- Carries a drone's 3.7 kg fuel cell, and lifts out with it.
- Datum: x from the nose, y from the centreline, z from the floor.
- Fuel cell: four rubber feet, 10 mm high, with M4 studs at x 360 and 545, y ±85. Centre of gravity at x 447. The unit's underside is at z 326.
- Front support: a frame whose rear face is at x 324. It offers two slots 21 mm wide and 4.3 mm high at y ±34, with their floor at z 312.
- Two cross-members with tops at z 312: x 450 to 510, with M3 threads at x 499, y ±122, and x 574 to 600, with M3 threads at x 594, y ±80.
- It comes down from above and slides the last 20 mm forward.
- Load case 3 g, in damp air.
- Make 20 a year.

The deck is a flat plate with holes, so it is laser-cut from 4 mm birch plywood of five plies, with the face grain fore and aft, and varnished.

Two 20 mm tabs enter the front frame as the deck slides forward, which leaves only four screws to reach, all further aft. Narrow ears carry two of them out to y ±122, while the rest of the plate is at most 192 mm wide.

Two windows, 66 x 136 mm, save about 48 g. The front one sets the weakest section. At 3 g the front feet carry 58 N together, 36 mm behind the frame on a 126 mm span. At the window's edge that gives about 1,290 N mm on two strips 56 mm wide in all: 1,290 / 149 mm³ is 9 MPa, low for birch plywood along its face grain. The feet also bend the plate across the grain, as they stand 51 mm outboard of the tabs: 21 N at each tab gives about 1,050 N mm on the 47 mm ahead of the window, and 1,050 / 125 mm³ is 8 MPa. Three-ply birch of this thickness bears only about 10 MPa that way, hence the five plies, which bear over 20 MPa. The feet's studs pass through 4.5 mm holes to nuts below, so cell and deck are joined on the bench.

The part in FreeCAD (millimetres):

```python
"""Deck."""

import FreeCAD as App
import Part
from FreeCAD import Vector

PLY, THIN_PLY = 6, 4
CLEAR = {2: 2.4, 2.2: 2.6, 3: 3.4, 4: 4.5, 5: 5.5}  # clearance holes
NOSE_X = 318
REAR_BOX_X = (574, 600)
BOX_TOP = 312
TAB = 20
CELL_FEET = [(x, y) for x in (360, 545) for y in (85, -85)]
DECK_SCREWS, DECK_TAB_Y = [(x, y * s) for x, y in ((499, 122), (594, 80)) for s in (1, -1)], 34


def round_corners(plate, radius):
    """Fillet the upright edges of a plate."""
    return plate.makeFillet(radius, [e for e in plate.Edges if e.BoundBox.ZLength > THIN_PLY / 2])


def rounded_plate(x, y, length, width, radius):
    """Rounded plate from x onwards, centred on y."""
    plate = Part.makeBox(length, width, THIN_PLY, Vector(x, y - width / 2, BOX_TOP))
    return round_corners(plate, radius)


def slot_plate(x, length, width):
    """Plate with round ends, along y and centred on y = 0."""
    r = width / 2
    y = length / 2 - r
    a, b = Vector(x + r, -y, BOX_TOP), Vector(x + r, y, BOX_TOP)
    c, d = Vector(x - r, y, BOX_TOP), Vector(x - r, -y, BOX_TOP)
    wire = Part.Wire([
        Part.LineSegment(a, b).toShape(),
        Part.Arc(b, Vector(x, y + r, BOX_TOP), c).toShape(),
        Part.LineSegment(c, d).toShape(),
        Part.Arc(d, Vector(x, -y - r, BOX_TOP), a).toShape(),
    ])
    return Part.Face(wire).extrude(Vector(0, 0, THIN_PLY))


def make_deck():
    """Screwed to both cross-members; its front rests by two tabs in the front frame."""
    front, half = NOSE_X + PLY + 1, 96
    side = [(front, DECK_TAB_Y + TAB), (CELL_FEET[0][0] - 10, half), (REAR_BOX_X[1], half)]
    outline = [(x, -y) for x, y in side] + side[::-1]
    points = [Vector(x, y, BOX_TOP) for x, y in outline]
    plan = Part.Face(Part.makePolygon(points + points[:1]))
    deck = round_corners(plan.extrude(Vector(0, 0, THIN_PLY)), 8)

    added = [rounded_plate(NOSE_X, y, 16, TAB, 2) for y in (DECK_TAB_Y, -DECK_TAB_Y)]
    added.append(slot_plate(DECK_SCREWS[0][0], 2 * DECK_SCREWS[0][1] + 16, 22))
    deck = deck.multiFuse(added).removeSplitter()

    cuts = [rounded_plate(x - 66 / 2, 0, 66, 136, 14) for x in (405, 545)]
    for places, size in ((CELL_FEET, 4), (DECK_SCREWS, 3)):
        for x, y in places:
            cuts.append(Part.makeCylinder(CLEAR[size] / 2, THIN_PLY, Vector(x, y, BOX_TOP)))
    return deck.cut(cuts)


result = make_deck()
Part.show(result)
```
